Work is clamped and welded on this half of a table top. Take the table's centre as datum, x toward the end. The other half meets it at x = 0 with a 1 mm seam. The frame below has 40 mm wide rails and leaves an opening from x = 20 to 506 and y = ±349; its M6 threads lie at x = 30, 260 and 480, y = ±369. Corner posts with a 6 mm root radius have their inner faces at x = 546 and y = ±389. Clamping tools need 16 mm holes at 100 mm pitch. The surface carries 1,000 N anywhere and returns 350 A from the work, among spatter. Two steel bosses, 25 mm in diameter, are welded under the plate for this current before it is blackened: one for the work lead at x = 295, y = 314, and one for the strap to the other half at x = 70, y = 150. Make 200 a year.

Clamps and the welding return both call for bare steel, so this is a 10 mm S235 plate, laser-cut and blackened; paint would insulate the work.

The worst span is 486 mm. If a strip 300 mm wide takes the whole 1,000 N, three holes leave 252 mm of section, and the stress is 1,000 × 486 / 4 / (252 × 10² / 6) = 29 MPa. It sags by about 0.5 mm.

Five by seven holes fit, from x = 45 to 445 and y = -300 to 300. They are reamed after cutting, since a laser's edge is too rough for clamping pins. Six countersunk screws leave nothing above the surface. The plate stops 0.5 mm short of the posts, and its two outer corners have a 7 mm radius to clear their roots.

The model, in build123d:

```python
"""Perforated table."""

import math
from functools import cache
from build123d import *

CLEAR = {2.5: 2.9, 3: 3.4, 4: 4.5, 5: 5.5, 6: 6.6, 8: 9, 12: 14}
SUNK = 2.24  # head of ISO 10642, in diameters
EDGE = 0.5  # lead-in on turned corners
ARM_X, ARM_Y = -405, -130
LOCATOR_X, LOCATOR_Y = -65, 100  # only for the other, plain half: its two holes take pegs that locate the robot arm's base
CART_L = 1100
CART_W = 786
POST_T = 4
TABLE_ROUND = 7
INNER_L, INNER_W = CART_L - 2 * POST_T, CART_W - 2 * POST_T
TABLE_T, TABLE_SEAM, GRID, GRID_D, GRID_X, GRID_N = 10, 1, 100, 16, 45, (5, 7)
TABLE_SCREWS = (30, 260, 480)
RAIL = 40


def section(*points, edge=EDGE):
    """Half section about z through (diameter, z) points, with a lead-in on each square outside corner."""
    corners = [Vector(d / 2, 0, z) for d, z in points]
    turns = list(zip(corners[-1:] + corners[:-1], corners, corners[1:] + corners[:1]))
    sense = sum(b.cross(c).Y for _, b, c in turns)
    out = []
    for a, b, c in turns:
        before, after = b - a, c - b
        outside = before.normalized().cross(after.normalized()).Y * math.copysign(1, sense) > 0.99
        size = min(edge, 0.6 * min(before.length, after.length))
        if outside and b.X > 0 and size >= 0.25:
            out += [b - before.normalized() * size, b + after.normalized() * size]
        else:
            out.append(b)
    return Face(Wire.make_polygon(out))


def outline(plane, *points):
    """A flat face through (x, y) or (x, y, corner radius) points."""
    with BuildSketch(plane) as sketch:
        with BuildLine():
            Polyline(*[p[:2] for p in points], close=True)
        make_face()
        for p in points:
            if len(p) > 2:
                fillet(sketch.vertices().sort_by_distance((p[0], p[1], 0))[0], p[2])
    return sketch.sketch


def spun(*points):
    return Solid.revolve(section(*points, edge=0), 360, Axis.Z)


@cache
def bored(d, depth):
    return spun((0, 0), (d, 0), (d, -depth), (0, -depth))


@cache
def countersunk(m, depth, sunk=0.1):
    """Seat of an ISO 10642 head whose top lies `sunk` below z = 0."""
    mouth = SUNK * m + 2 * sunk
    return spun((0, 1), (mouth + 2, 1), (CLEAR[m], (CLEAR[m] - mouth) / 2), (CLEAR[m], -depth), (0, -depth))


def cut(tool, places):
    """Takes a hole's shape out of the piece being built, at each place."""
    add([tool.moved(place) for place in places], mode=Mode.SUBTRACT)


def table_screw_places():
    return [Pos(x, side * (INNER_W - RAIL) / 2, TABLE_T) for side in (-1, 1) for x in TABLE_SCREWS]


def grid_holes():
    """The 16 mm system of welding tables."""
    return [Pos(GRID_X + GRID * (GRID_N[0] - 1) / 2, 0, TABLE_T) * place for place in GridLocations(GRID, GRID, *GRID_N).locations]


def locator_holes():
    """In the plain half, which lies turned by half a turn."""
    return [Pos(-ARM_X - LOCATOR_X, side * LOCATOR_Y - ARM_Y, TABLE_T) for side in (-1, 1)]


def table_outline():
    half = INNER_W / 2 - 0.5
    return outline(Plane.XY, (TABLE_SEAM / 2, -half), (INNER_L / 2 - 0.5, -half, TABLE_ROUND), (INNER_L / 2 - 0.5, half, TABLE_ROUND), (TABLE_SEAM / 2, half))


@cache
def make_table(perforated):
    """Half of the table top, from the seam along +x."""
    with BuildPart() as table:
        extrude(table_outline(), TABLE_T, dir=(0, 0, 1))
        cut(bored(GRID_D, TABLE_T), grid_holes() if perforated else locator_holes())
        cut(countersunk(6, TABLE_T), table_screw_places())
    return table.part


result = make_table(True)
```
